This carrier collects the force of three planet gears and is the output shaft of a robot joint: 5 N m peak, 271 N on each planet pin, 50 N sideways; ten a year, greased. Heights start at the face where a closing plate is held by three M1.6 screws on radius 6, midway between the planets. The planets, 8 mm across and 8 mm wide with two 0.2 mm washers, sit on 2 mm pins on radius 6.147 that end at 11.1 mm, round a 5.9 mm sun whose 7 × 3 mm tip bearing starts at 8.6 mm. The ring gear round it has an 18.8 mm bore up to 8.6 mm, then 22.4 mm, then 27.6 mm from 13.3 mm; a 25 mm bore bearing starts at 14.5 mm. The link comes from above with a 3 mm pin and four M2 screws of 1.5 kN on a 16 mm circle, through 3.2 mm sleeves standing at 14.5 mm, and a hub with a 22.6 mm foot rests at 15.3 mm.

Posts, bearing journal and link threads are one piece of C45, so no joint lies between the pins' upper ends and the link's threads. It is turned from both ends; pockets, pin holes and post threads are then cut in one set-up, which keeps the planets evenly spaced.

The posts stand 8.6 mm high, which leaves the planets and washers 0.2 mm of end play. Pockets with a 4.3 mm radius clear the teeth by 0.3 mm, and the 18 mm outside clears the ring gear by 0.4 mm.

The pin holes are blind and 2.02 mm wide, so the pins slip in but can't come out at the top; at the bottom the closing plate holds them, pressed into blind holes of its own. The link's four threads are blind as well, to keep grease in. They are turned 15° from the pins: three pins and four screws can't be further apart, and 0.6 mm of steel remains between them.

The journal is 25.01 mm for a press fit. Its shoulder is 26.8 mm, so it touches only the bearing's inner ring. A 23 mm dish in the top takes the hub.

The part in CadQuery (millimetres):

```python
"""Carrier. Three posts, the output bearing's journal and the link's four blind threads in one piece; its origin is at the posts' feet"""

from math import cos, radians, tan
import cadquery as cq

BIG_BEARING = (25, 32, 4)  # 6705-2RS: bore, outside, width
PILOT_BEARING = (3, 7, 3)  # 683
PIN_D = 2
HUB_SCREW_D = 2
LEAD_IN = 0.3
TOP_Z = 34
LIP_T = 1.2
OUTPUT_BEARING_Z = TOP_Z - LIP_T - BIG_BEARING[2]
MODULE, PRESSURE_ANGLE, SHIFT = 0.4, 20, 0.4  # sun and ring are shifted
SUN_TEETH = 12
PLANET_TEETH = 18
PLANETS = 3
ALPHA = radians(PRESSURE_ANGLE)
WORKING_INVOLUTE = tan(ALPHA) - ALPHA + 2 * SHIFT * tan(ALPHA) / (SUN_TEETH + PLANET_TEETH)
WORKING_ANGLE = (3 * WORKING_INVOLUTE) ** (1 / 3) - 0.4 * WORKING_INVOLUTE
ORBIT_R = round(MODULE * (SUN_TEETH + PLANET_TEETH) / 2 * cos(ALPHA) / cos(WORKING_ANGLE), 3)  # centre distance of the shifted mesh
HUB_T = 3.2
DISH_D = 23
DISH_H = 2
HUB_SCREW_R = 8
SHANK_SEAT = (3.22, 0.8)
HUB_Z = TOP_Z - LIP_T - HUB_T
CARRIER_Z, CARRIER_D, POST_H = 14.3, 18, 8.6
FLANGE_D, FLANGE_RISE, SHOULDER_D, SHOULDER_T = 21.6, 0.4, 26.8, 0.8  # the shoulder bears on the 6705's inner ring only
JOURNAL_D = BIG_BEARING[0] + 0.01  # k5
POCKET_R, CARRIER_BORE, PILOT_SEAT_D, PILOT_RELIEF = 4.3, 7.4, PILOT_BEARING[1] - 0.01, (5.4, 0.4)
PIN_SLIP_D, PIN_REAMED, PIN_CORE_D, PIN_DRILLED = PIN_D + 0.02, 2.9, PIN_D - 0.1, 3.4
POST_SCREW_R, POST_THREAD, POST_DRILLED = 6, 4.2, 5.6
POST_SCREW_D, POST_CORE_D = 1.6, 1.25  # M1.6 with its tap drill
HUB_CORE_D, HUB_THREAD, HUB_DRILLED, HUB_SCREWS_AT = 1.6, 3.8, 4.4, 15  # blind M2, from the sleeve's seat; the angle keeps them off the pins
CENTRE_HOLE = (3, 1.8)  # for the driven link's centring pin
CARRIER_FACE, CARRIER_SHOULDER = HUB_Z - CARRIER_Z, OUTPUT_BEARING_Z - CARRIER_Z
CARRIER_H = CARRIER_FACE + DISH_H


def rims(body, *places):
    """The round edges about the piece's axis at each (diameter, height)."""
    return body.edges("%CIRCLE").filter(lambda e: any(
        abs(2 * e.radius() - d) < 1e-3 and (e.arcCenter() - cq.Vector(0, 0, z)).Length < 1e-3
        for d, z in places))


def half_section(*points):
    """A turned piece's half section, from (diameter, height) corners."""
    return cq.Workplane("XZ").polyline([(d / 2, z) for d, z in points]).close()


flange, under, web = POST_H + FLANGE_RISE, CARRIER_SHOULDER - SHOULDER_T, POST_H + PILOT_BEARING[2]
relief, centre, seat = web + PILOT_RELIEF[1], CARRIER_FACE - CENTRE_HOLE[1], CARRIER_FACE - SHANK_SEAT[1]

carrier = half_section(
    (CARRIER_BORE, 0), (CARRIER_D, 0), (CARRIER_D, flange), (FLANGE_D, flange), (FLANGE_D, under), (SHOULDER_D, under),
    (SHOULDER_D, CARRIER_SHOULDER), (JOURNAL_D, CARRIER_SHOULDER), (JOURNAL_D, CARRIER_H), (DISH_D, CARRIER_H), (DISH_D, CARRIER_FACE),
    (CENTRE_HOLE[0], CARRIER_FACE), (CENTRE_HOLE[0], centre), (0, centre), (0, relief), (PILOT_RELIEF[0], relief), (PILOT_RELIEF[0], web),
    (PILOT_SEAT_D, web), (PILOT_SEAT_D, POST_H + 0.2), (CARRIER_BORE, POST_H),
).revolve(360, (0, 0, 0), (0, 1, 0))
carrier = rims(
    carrier, (CARRIER_D, 0), (FLANGE_D, flange), (JOURNAL_D, CARRIER_H), (DISH_D, CARRIER_H), (CENTRE_HOLE[0], CARRIER_FACE)
).chamfer(LEAD_IN)

# Seats for the hub sleeves, and the M2 threads under them
hub_screws = cq.Workplane("XY", origin=(0, 0, seat)).polarArray(HUB_SCREW_R, HUB_SCREWS_AT, 360, 4)
carrier = (
    carrier
    .cut(hub_screws.circle(SHANK_SEAT[0] / 2).extrude(SHANK_SEAT[1]))
    .cut(hub_screws.circle(HUB_SCREW_D / 2).extrude(-HUB_THREAD))
    .cut(hub_screws.circle(HUB_CORE_D / 2).extrude(-HUB_DRILLED))
)

# Planet pockets, blind pin holes and M1.6 threads in the posts
pockets = (
    cq.Workplane("XY")
    .polarArray(ORBIT_R + POCKET_R, 0, 360, PLANETS)
    .slot2D(4 * POCKET_R, 2 * POCKET_R)
    .extrude(POST_H)
)
pins = cq.Workplane("XY").polarArray(ORBIT_R, 0, 360, PLANETS)
post_screws = cq.Workplane("XY").polarArray(POST_SCREW_R, 180 / PLANETS, 360, PLANETS)
carrier = (
    carrier
    .cut(pockets)
    .cut(pins.circle(PIN_SLIP_D / 2).extrude(POST_H + PIN_REAMED))
    .cut(pins.circle(PIN_CORE_D / 2).extrude(POST_H + PIN_DRILLED))
    .cut(post_screws.circle(POST_SCREW_D / 2).extrude(POST_THREAD))
    .cut(post_screws.circle(POST_CORE_D / 2).extrude(POST_DRILLED))
)

result = carrier
```
